This link joins the moving frame of a riding simulator to a crank, one on each side of the machine, 80 a year. Its two pins are 600 mm apart, and each runs in a sealed 20 x 42 x 12 mm ball bearing whose inner ring rests on a shoulder 188 mm from the machine's centre plane. A tie bar, 250 mm from the frame's pin, ends 186 mm from that plane and takes an M8 screw through the link. A fixed side panel begins at 219 mm. The load is about 1 kN along the link, mostly a pull, at up to 142 cycles a minute.

The bearings decide this piece, not the load. I cut it by laser from 12 mm S355 plate as a bar 64 mm wide with round ends, which leaves 11 mm of steel round each bearing. At the eye the section is about 276 mm², so 1 kN gives under 4 MPa.

Each eye is a 36 mm hole, opened from outside to a 41.98 mm press seat. The seat stops 2 mm from the inner face, and that lip carries the bearing. I measure the lip from the inner face because the tie bears there: 186 + 2 = 188 mm, just where the pin's shoulder is. Rolled plate can then vary in thickness without pushing the bearing sideways.

A 9 mm hole takes the tie's screw. The link's outer face lies at 198 mm, well inside the panel. It is zinc-plated with both bearing seats plugged, as 8 µm of zinc would take 16 µm off their bore and pinch the bearings.

The model, in build123d:

```python
"""Level link. x runs from the frame's pin to the crank's; z = 0 is the inner face, 186 mm from the machine's centre plane, and z points outward."""

from build123d import *

LEAD_IN = 0.5
CLEAR = {3: 3.4, 4: 4.5, 5: 5.5, 6: 6.6, 8: 9, 10: 11}
CRANK_SPAN = 600
BEARING_SEAT = 41.98
LINK_THICK, LINK_WIDE, LINK_LIP, LINK_BORE = 12, 64, 2, 36
LINK_TIE = 250


def holes(d, *points):
    """Round holes in the open sketch."""
    with Locations(*points):
        Circle(d / 2, mode=Mode.SUBTRACT)


length = CRANK_SPAN
tie = LINK_TIE

with BuildPart() as bar:
    with BuildSketch():
        with Locations((length / 2, 0)):
            SlotCenterToCenter(length, LINK_WIDE)
        holes(LINK_BORE, (0, 0), (length, 0))
        holes(CLEAR[8], (tie, 0))
    extrude(amount=LINK_THICK)
    with Locations((0, 0, LINK_THICK), (length, 0, LINK_THICK)):
        CounterSinkHole(BEARING_SEAT / 2, BEARING_SEAT / 2 + LEAD_IN, LINK_THICK - LINK_LIP, 90)

result = bar.part
```
